- Holds the fixed pin on which a toy airplane's free nose propeller spins, and passes crash loads into the soft foam nose.
- Datum: centre of the plug's front face, on the propeller's axis.
- Pin: 1.2 mm, knurled at its end, 11 mm long under its head. The propeller's hub takes 5.6 mm of it and needs 0.4 mm of end play.
- Foam nose: begins 2 mm behind the datum. 9 mm behind it, the nose is about 19 mm wide and reaches 4.8 mm above and 19 mm below the axis. It is split on the vertical plane through the axis, and the plug is laid in before it is closed.
- Worst load: the 32 g airplane lands on the propeller at 7.3 m/s, about 0.85 J along the axis.
- 100,000 a year.

Foam can't hold a 1.2 mm pin, so the load has to spread before it reaches the foam. I injection mould the plug in ABS, stiff enough to press a knurled pin into.

The neck is 3.2 mm wide at its root and 9 mm long. Behind it stands a bulkhead of 12 × 14 × 1 mm. Its face of about 165 mm² is some 20 times the neck's section of 8 mm². The bulkhead hangs mostly below the axis, because the nose has its depth there. A keel 16 mm long and 1.3 mm thick runs aft from it, stiffens the plate and keeps the plug from tilting; it tapers toward its end.

The bore is 1.19 mm wide and 5 mm deep. A pin pressed to its floor leaves 6 mm under the head, which is the 5.6 mm hub plus 0.4 mm of play. A small cone at the mouth guides the pin in.

CAD program (build123d, mm):

```python
"""Nose plug. Its front face is z = 0. A bulkhead and a keel, glued between the fuselage halves, spread a blow on the propeller over the foam."""

import math
from build123d import *

CORE_DRAFT = 0.6
PLAY = 0.2  # running clearance of moulded pieces
PIN_D = 1.2
PIN_LENGTH = 11
PIN_SEAT = 5.6
PIN_GRIP = 0.01
PLUG_D = 3.2
PLUG_NECK = 9
BULKHEAD, KEEL, KEEL_END = (12, 14, 1), (16, 1.3), 6  # of the nose plug: wide, high, thick; long, thick; how far the underside of its end lies below the top of its root
HANGING = (Align.CENTER, Align.CENTER, Align.MAX)


def tan(degrees):
    return math.tan(math.radians(degrees))


def outline(points, plane=Plane.XY, corner=0):
    """A polygon on that plane, its corners rounded if asked."""
    with BuildSketch(plane) as sketch:
        with BuildLine():
            Polyline(*points, close=True)
        make_face()
        if corner:
            fillet(sketch.vertices(), corner)
    return sketch.sketch


def panel(x0, x1, y0, y1, plane=Plane.XY, corner=0):
    """A rectangle on that plane."""
    return outline([(x0, y0), (x1, y0), (x1, y1), (x0, y1)], plane, corner)


def discs(places, d, plane=Plane.XY):
    with BuildSketch(plane) as sketch:
        with Locations(*places):
            Circle(d / 2)
    return sketch.sketch


def level(z):
    return Plane.XY.offset(z)


(wide, high, thick), (length, keel), top = BULKHEAD, KEEL, PLUG_D / 2 + 0.1
with BuildPart() as plug:
    extrude(panel(-wide / 2, wide / 2, top + 0.3 - high, top + 0.3, level(-PLUG_NECK), 2), -thick)
    extrude(discs([(0, 0)], PLUG_D, level(-PLUG_NECK)), PLUG_NECK, taper=CORE_DRAFT)
    root, end = -PLUG_NECK - thick, keel / 2 - length * tan(CORE_DRAFT)
    loft([panel(-keel / 2, keel / 2, top + 0.6 - high, top, level(root)), panel(-end, end, top - KEEL_END, top - 0.2, level(root - length))])
    Cylinder((PIN_D - PIN_GRIP) / 2, PIN_LENGTH - PIN_SEAT - 2 * PLAY, align=HANGING, mode=Mode.SUBTRACT)
    Cone(PIN_D / 2 - 0.1, PIN_D / 2 + 0.25, 0.35, align=HANGING, mode=Mode.SUBTRACT)

result = plug.part
```
